- In a pool robot a cloth filter bag surrounds a sealed motor box from below and on two sides. Water that has passed the cloth rises past the box to the pump. This part keeps the cloth off the box, so that the flow of 17 m3/h isn't choked.
- Datum: robot's middle at the level of the tracks' tread, which rides 4.6 above the floor; x forward, y left, z up, in mm.
- Box: body ±46.5 in x and ±132 in y, up to z 152; flange ±59.5 by ±145, z 59.6 to 68.4, with ribs under it down to z 54. Ribs on its sides reach x ±51.5, up to z 142.5.
- Fixing: four bosses under the box at (±30, ±93.5), ends at z 53.3, with pilots for 3.5 mm screws.
- Bag: cloth at x ±74, and at z 45 below.
- Mounting pillars at (±66, ±144), 12 across, stay free.
- A blocked bag presses with up to 0.03 bar. The guard may then lean on the ribs.
- Chlorine and salt. 3,000 a year.

Cloth that lies on a flat wall lets no water through, so the guard is a trough full of windows round the box. Each side wall has 69 windows of 7 × 17 mm, all above the flange. Together they open 138 × 119 = 16,400 mm², and 17 m3/h passes at 0.3 m/s. The floor has smaller windows, left out round the four screws.

The trough is 260 mm long and ends short of the pillars. Its ends are open. Walls of 2.3 mm stand about 10 mm from the cloth, and the lower corners have a radius of 7 mm, so nothing sharp meets the bag.

With a blocked bag the 85 mm high walls are too soft to stand alone: they bend in by about 11 mm and rest on the box's ribs. I accept that, as it is brief and PP is tough. PP also bears chlorine. The guard is injection moulded, with two slides for the side walls and their windows; the walls lean 1 degree.

CAD program (build123d, mm):

```python
"""Motor guard."""

import math
from functools import cache
from build123d import *

GUARD_X, GUARD_Y, GUARD_Z, GUARD_T, GUARD_R, GUARD_SCREW = 63, 130, (51, 136), 2.3, 7, (30, 93.5)
UP = (0, 0, 1)
SIDES = (1, -1)


def tan(degrees):
    return math.tan(math.radians(degrees))


def four(x, y, *z):
    return [(sx * x, sy * y, *z) for sx in SIDES for sy in SIDES]


def pin(at, way, d, length, draft=0.0):
    """A round pin of diameter d at its root, which narrows by the draft along way."""
    plane = Plane(origin=at, z_dir=way)
    return Solid.make_cone(d / 2, d / 2 - length * tan(draft), length, plane) if draft else Solid.make_cylinder(d / 2, length, plane)


def block(x0, x1, y0, y1, z0, z1):
    return Solid.make_box(abs(x1 - x0), abs(y1 - y0), abs(z1 - z0), Plane((min(x0, x1), min(y0, y1), min(z0, z1))))


def steps(*runs):
    """Values from mark to mark: first mark, number of steps, next mark, and so on."""
    return [a + (b - a) * k / n for a, n, b in zip(runs[::2], runs[1::2], runs[2::2]) for k in range(n)] + [runs[-1]]


def guard_holes():
    """Those in the floor, and those in the +x wall."""
    rows = steps(-121, 22, 121)
    floor = [block(x - 7.5, x + 7.5, y - 3.7, y + 3.7, GUARD_Z[0] - 1, GUARD_Z[0] + GUARD_T + 0.5) for x in steps(-45, 5, 45) for y in rows if math.hypot(abs(x) - GUARD_SCREW[0], abs(y) - GUARD_SCREW[1]) > 12]
    return floor, [block(GUARD_X - 4, GUARD_X + 4, y - 3.5, y + 3.5, z, z + 17) for z in (70, 91, 112) for y in rows]


def guard_form(inset, half=GUARD_Y):
    with BuildPart() as made:
        with BuildSketch(Plane.XZ) as section:
            x, low, top = GUARD_X - inset, GUARD_Z[0] + inset, GUARD_Z[1] + inset
            Polygon((-x, low), (x, low), (x + (top - low) * tan(1), top), (-x - (top - low) * tan(1), top), align=None)
            fillet(section.vertices().group_by(Axis.Y)[0], GUARD_R - inset)
        extrude(amount=half + inset, both=True)
    return made.part


@cache
def make_motor_guard():
    floor, wall = guard_holes()
    with BuildPart() as guard:
        add(guard_form(0))
        add(guard_form(GUARD_T), mode=Mode.SUBTRACT)
        add([*floor, *wall, *(Rot(0, 0, 180) * w for w in wall), *(pin(p, UP, 3.8, 4) for p in four(*GUARD_SCREW, GUARD_Z[0] - 1))], mode=Mode.SUBTRACT)
    return guard.part


result = make_motor_guard()
```
